This part carries a tablet and tilts on an arm. Datum: tilt axis along x, upright, rear +y, mm.

- Tablet: 0.7 kg, up to 12 thick, back at y = -35, lower edge at z = -89.8, on 1 mm pads. A steel plate, 0.5 thick, is stuck to its back for the magnets. A charging plug may hang from the middle.
- Four magnets, 10 x 2, at x = ±23, z = 28 and -24, front faces at y = -34.5.
- Right: 16 mm servo horn, face x = 21.5, four M2 holes on a 12 mm circle.
- Left: bush, 16 mm with 14 mm flats, between x = -27.2 and -31.6; it must turn with the holder.
- Arm head: radius 18.5, x = -20 to 20; on its left a spring cup, radius 15.3, out to x = -27.2. A nose 20 wide, 3 thick, reaches radius 23.5, 12.5 degrees above level; it must stop the tilt at 17 forward and 42 back.
- A spring leg at x = -26.4, y = -11.6 pushes forward with 14 N below the axis.
- A cover lies 116.8 below the axis.
- Loads: 30 N fore and aft; 2.8 N m at the stops.
- 1,200 yearly.

One PC-ABS moulding makes the face, two hooks and two cheeks. The face is a horseshoe, 65 mm wide and 8 mm deep, cored from the front to walls of 1.8 to 2 mm, with ribs and magnet seats. Its arch leaves 49 mm between the legs for a charging plug. The hooks are 8 mm square and reach 17 mm forward, enough for a 12 mm tablet, and clear the cover at full forward tilt.

The cheeks are 4 mm thick. The right one sits on the horn; four brass sleeves, 2.5 mm long, take the screws' clamping, because plastic would creep and loosen. The left one has a flatted hole that keys the bush.

Two ribs across the back meet the arm's nose. At 2.8 N m they take 142 N, 19.7 mm from the axis, so three gussets back each one. The lower rib runs on beside the left cheek, and its end takes the spring's leg.

The model, in build123d:

```python
"""Holder."""

from functools import cache
from math import acos, atan2, cos, degrees, hypot, radians, sin, tan
from build123d import *

TILT_FORWARD = 15
TILT_BACK = 40
OVERRUN = 2  # from the end of a range to its hard stop
DRAFT = 0.6
SLOPE = tan(radians(DRAFT))
CORNER_R = 1  # inside corners, half a wall
WALL, RIB, PLAY = 2, 1.2, 0.1
SERVO_H = 32
HORN_D, HORN_H, HORN_CIRCLE, HORN_GRIP = 16, 5.5, 12, 2.5
HORN_HOLES = [(HORN_CIRCLE / 2 * cos(radians(a)), HORN_CIRCLE / 2 * sin(radians(a))) for a in range(45, 360, 90)]
NOSE_R = 23.5
NOSE_T = 3
HOLDER_TOP, HOLDER_BACK, HOLDER_FACE, HOLDER_EDGE = 64, -25.5, -33.5, 1.5
HOOK_PITCH, HOOK_W, HOOK_TOP, HOOK_TIP, HOOK_BLEND = 57, 8, -90.8, -50.5, 1.2
HOLDER_W = HOOK_PITCH + HOOK_W
ARCH_TOP, ARCH_R = -42, 14  # room for the tablet's charging plug
CHEEK_X, CHEEK_T, CHEEK_R, CHEEK_ROOT, CHEEK_SEAT_D = 20.5, 4, 11, 16, 17
HORN_X = SERVO_H / 2 + HORN_H
CHEEK_FACE = HORN_X + HORN_GRIP
SLEEVE_SEAT_D = 3.15
MAGNET_D, MAGNET_H = 10, 2
MAGNETS = [(side * 23, z) for z in (28, -24) for side in (1, -1)]
HOLDER_WALL = 1.8
HOOK_CORE = 4.2
STOP_RIB_Y, STOP_RIB_T, GUSSET_L, GUSSETS_X = -17.5, 1.6, 9, (-8, 0, 8)
HALF_SWEEP = radians((TILT_FORWARD + TILT_BACK) / 2 + OVERRUN)
STOP_Z = NOSE_R * sin(HALF_SWEEP) + NOSE_T / 2 * cos(HALF_SWEEP)
PAD_T = 1
PAD_CORNER = 1
BALANCE_WIRE = 1.2
BALANCE_D = 22
LEG_SEAT_Y, LEG_SEAT_Z, LEG_SEAT_W = -(BALANCE_D + BALANCE_WIRE) / 2, -STOP_Z - 0.75, 5  # the moving leg hangs in front of the axis, across the end of the holder's lower rib
IDLER_CHEEK_X, IDLER_CHEEK_R, IDLER_CHEEK_ROOT, KEY_PLAY = 27.5, 16, 30, 0.15
BUSH_D = 16
BUSH_FLATS = 14
RIGHT = (1, 0, 0)
LEFT = (-1, 0, 0)
REAR = (0, 1, 0)
FRONT = (0, -1, 0)
ON_FLOOR = (Align.CENTER, Align.CENTER, Align.MIN)
SIDES = (1, -1)


def flank(x):
    """Sketch plane for (y, z), extruding to the right."""
    return Plane.YZ.offset(x)


def facing(y):
    """Sketch plane for (x, z), extruding to the front."""
    return Plane.XZ.offset(-y)


def outline(plane, corners):
    with BuildSketch(plane) as sketch:
        with BuildLine():
            Polyline(*corners, close=True)
        make_face()
    return sketch.sketch


def rounded(plane, spots, width, height, radius=0):
    with BuildSketch(plane) as sketch:
        with Locations(*spots):
            RectangleRounded(width, height, radius) if radius else Rectangle(width, height)
    return sketch.sketch


def drafted(sketch, way, length, mode=Mode.ADD, angle=DRAFT):
    """Extrudes a sketch so that it narrows by the draft."""
    for face in sketch.faces():
        with BuildPart(mode=Mode.PRIVATE) as prism:
            extrude(face, length, dir=way)
            sides = [f for f in prism.faces() if abs(f.normal_at().dot(Vector(way))) < 0.5]
            draft(sides, Plane(face.center(), z_dir=way), angle)
        add(prism.part, mode=mode)


def bosses(roots, way, d, length, angle=DRAFT, mode=Mode.ADD):
    """Round posts of diameter d at their roots."""
    with Locations(*[Plane(root, z_dir=way).location for root in roots]):
        if angle:
            Cone(d / 2, d / 2 - length * tan(radians(angle)), length, align=ON_FLOOR, mode=mode)
        else:
            Cylinder(d / 2, length, align=ON_FLOOR, mode=mode)


def holes(mouths, way, d, depth, angle=0):
    bosses(mouths, way, d, depth, angle, Mode.SUBTRACT)


def double_d(plane, d, flats):
    """A round with two flats, which lie along the plane's x."""
    with BuildSketch(plane) as sketch:
        Circle(d / 2)
        Rectangle(2 * d, flats, mode=Mode.INTERSECT)
    return sketch.sketch


def at_x(spots, x):
    return [(x, y, z) for y, z in spots]


def at_y(spots, y):
    return [(x, y, z) for x, z in spots]


def polar(radius, angle):
    return radius * cos(radians(angle)), radius * sin(radians(angle))


def holder_outline(inset=0, low=HOOK_TOP - HOOK_W, y=HOLDER_FACE):
    """A horseshoe: round top, two legs down to low."""
    half, arch = HOLDER_W / 2 - inset, (HOOK_PITCH - HOOK_W) / 2 + inset
    shoulder = HOLDER_TOP - HOLDER_W / 2
    with BuildSketch(facing(y)) as sketch:
        with BuildLine():
            ThreePointArc((half, shoulder), (0, shoulder + half), (-half, shoulder))
            Polyline((-half, shoulder), (-half, low), (-arch, low), (-arch, ARCH_TOP + inset), (arch, ARCH_TOP + inset), (arch, low), (half, low), (half, shoulder))
        make_face()
        rows = sketch.vertices().group_by(Axis.Y)
        fillet(rows[1], ARCH_R + inset)
        fillet(sketch.vertices().group_by(Axis.Y)[0], HOLDER_EDGE + 0.3 if inset == 0 else PAD_CORNER)
    return sketch.sketch


@cache
def holder_body():
    with BuildPart() as body:
        drafted(holder_outline(), REAR, HOLDER_BACK - HOLDER_FACE)
        fillet(body.faces().sort_by(Axis.Y)[-1].edges(), HOLDER_EDGE)
        tips = [(side * HOOK_PITCH / 2, HOOK_TOP - HOOK_W / 2) for side in (1, -1)]
        # each hook is blended into its leg, and the blend is trimmed to the leg's width
        with BuildPart() as hooks:
            extrude(rounded(facing(HOLDER_FACE), tips, 2 * HOOK_W, 2 * HOOK_W), -WALL)
            drafted(rounded(facing(HOLDER_FACE), tips, HOOK_W, HOOK_W, HOLDER_EDGE + 0.3), FRONT, HOLDER_FACE - HOOK_TIP)
            fillet([edge for face in hooks.faces() for wire in face.inner_wires() for edge in wire.edges()], HOOK_BLEND)
            legs = rounded(facing(HOLDER_FACE), [(x, HOOK_TOP) for x, _ in tips], HOOK_W, 2 * HOOK_W, HOLDER_EDGE + 0.3)
            with BuildPart(mode=Mode.INTERSECT):
                drafted(legs, FRONT, HOLDER_FACE - HOOK_TIP)
        fillet(body.edges().group_by(Axis.Y)[0], 0.8)
    return body.part


def cheek(side, inner_x, r, root):
    """A drafted lug that runs from the holder's back, on tangents, round the tilt axis."""
    tangent = degrees(atan2(root, HOLDER_BACK) - acos(r / hypot(root, HOLDER_BACK)))
    with BuildPart() as lug:
        with BuildSketch(flank(0)):
            Circle(r)
            Polygon((HOLDER_BACK - 1, root), (HOLDER_BACK - 1, -root), polar(r, -tangent), polar(r, tangent), align=None)
        extrude(amount=HOLDER_W, both=True)
        drafted(rounded(facing(HOLDER_BACK - 1), [(side * (inner_x + CHEEK_T / 2), 0)], CHEEK_T, 3 * root), REAR, r - HOLDER_BACK + 2, Mode.INTERSECT)
    return lug.part


def cheek_holes(side):
    """On the right a spot face with seats for four sleeves; on the left the friction bush's hole with its two flats."""
    with BuildPart() as cut:
        if side > 0:
            bosses([(CHEEK_FACE, 0, 0)], RIGHT, CHEEK_SEAT_D, 1, 0)
            bosses(at_x(HORN_HOLES, CHEEK_FACE), LEFT, SLEEVE_SEAT_D, CHEEK_FACE - CHEEK_X, 0)
        else:
            extrude(double_d(flank(-IDLER_CHEEK_X), BUSH_D + KEY_PLAY, BUSH_FLATS + KEY_PLAY), CHEEK_T, dir=LEFT)
    return cut.part


depth, left, right = HOLDER_BACK - HOLDER_FACE - WALL, -IDLER_CHEEK_X - 1, CHEEK_X + 1
with BuildPart() as holder:
    add(holder_body())
    # cored from the front, with ribs and four magnet seats
    with BuildPart(mode=Mode.SUBTRACT) as room:
        drafted(holder_outline(HOLDER_WALL, HOOK_TOP + WALL), REAR, depth)
        fillet(room.faces().sort_by(Axis.Y)[-1].edges(), HOLDER_WALL / 2)
        floor = facing(HOLDER_FACE + depth)
        drafted(rounded(floor, [(0, z) for z in (MAGNETS[0][1], MAGNETS[2][1], 2, 48)], HOLDER_W, RIB), FRONT, depth, Mode.SUBTRACT)
        drafted(rounded(floor, [(0, 11)], RIB, HOLDER_TOP - ARCH_TOP), FRONT, depth, Mode.SUBTRACT)
        bosses(at_y(MAGNETS, HOLDER_FACE + depth), FRONT, MAGNET_D + 2.4, depth, DRAFT, Mode.SUBTRACT)
    holes(at_y(MAGNETS, HOLDER_FACE), REAR, MAGNET_D + 0.2, MAGNET_H - PAD_T, DRAFT)
    holes(at_y(MAGNETS, HOLDER_FACE), REAR, MAGNET_D - 3, depth, DRAFT)
    # the hooks are cored from behind
    cores = [(side * HOOK_PITCH / 2, HOOK_TOP - HOOK_W / 2) for side in SIDES]
    drafted(rounded(facing(HOLDER_BACK), cores, HOOK_CORE, HOOK_CORE, 1), FRONT, HOLDER_BACK - HOOK_TIP - WALL, Mode.SUBTRACT)
    # two cheeks, tied by the stop ribs
    add(cheek(1, CHEEK_X, CHEEK_R, CHEEK_ROOT))
    add(cheek(-1, IDLER_CHEEK_X, IDLER_CHEEK_R, IDLER_CHEEK_ROOT))
    # they are blended into the back, but for the left one's outer face, which ends in the rounded rim
    roots = holder.edges().filter_by(Axis.Z).filter_by_position(Axis.Y, HOLDER_BACK - PLAY, HOLDER_BACK + PLAY)
    fillet([e for e in roots if abs(e.center().Z) < PLAY and abs(e.center().X) < IDLER_CHEEK_X + PLAY], CORNER_R)
    for up in SIDES:
        with BuildPart() as rib:
            middle = [((left + right) / 2, up * (STOP_Z + 0.75))]
            extrude(rounded(facing(HOLDER_BACK), middle, right - left + WALL, 2 * WALL), WALL / 2)
            drafted(rounded(facing(HOLDER_BACK), middle, right - left, STOP_RIB_T), REAR, STOP_RIB_Y - HOLDER_BACK)
            fillet([edge for face in rib.faces() for wire in face.inner_wires() for edge in wire.edges().filter_by(Axis.X)], STOP_RIB_T / 2)
    # beside the left cheek the lower rib runs on: its end meets the balance spring's leg as the holder slides on, and winds it
    drafted(rounded(facing(HOLDER_BACK), [(left + LEG_SEAT_W / 2, LEG_SEAT_Z)], LEG_SEAT_W, STOP_RIB_T), REAR, LEG_SEAT_Y - HOLDER_BACK)
    # gussets behind the stop ribs
    for up in SIDES:
        with BuildPart():
            foot = up * (STOP_Z + 1)
            extrude(outline(flank(0), [(HOLDER_BACK, foot), (STOP_RIB_Y - 0.5, foot), (HOLDER_BACK, foot + up * GUSSET_L)]), CHEEK_X, both=True)
            with BuildPart(mode=Mode.INTERSECT):
                drafted(rounded(facing(HOLDER_BACK), [(x, foot) for x in GUSSETS_X], RIB + 0.1, 3 * GUSSET_L), REAR, STOP_RIB_Y - HOLDER_BACK)
    for side in SIDES:
        add(cheek_holes(side), mode=Mode.SUBTRACT)
    # the horn slides into a seat in the right cheek
    with BuildPart(mode=Mode.SUBTRACT):
        with BuildSketch(flank(CHEEK_X - 1)):
            Circle(HORN_D / 2 + PLAY)
            Polygon(polar(HORN_D / 2 + PLAY, 95), polar(HORN_D / 2 + PLAY, -95), (CHEEK_R + 1, -HORN_D / 2 - 1.2), (CHEEK_R + 1, HORN_D / 2 + 1.2), align=None)
        extrude(amount=CHEEK_T)
        drafted(rounded(facing(-HORN_CIRCLE / 3 + 20), [(0, 0)], 2 * (HORN_X + 20 * SLOPE), 2 * CHEEK_R), FRONT, 30, Mode.INTERSECT)

result = holder.part
```
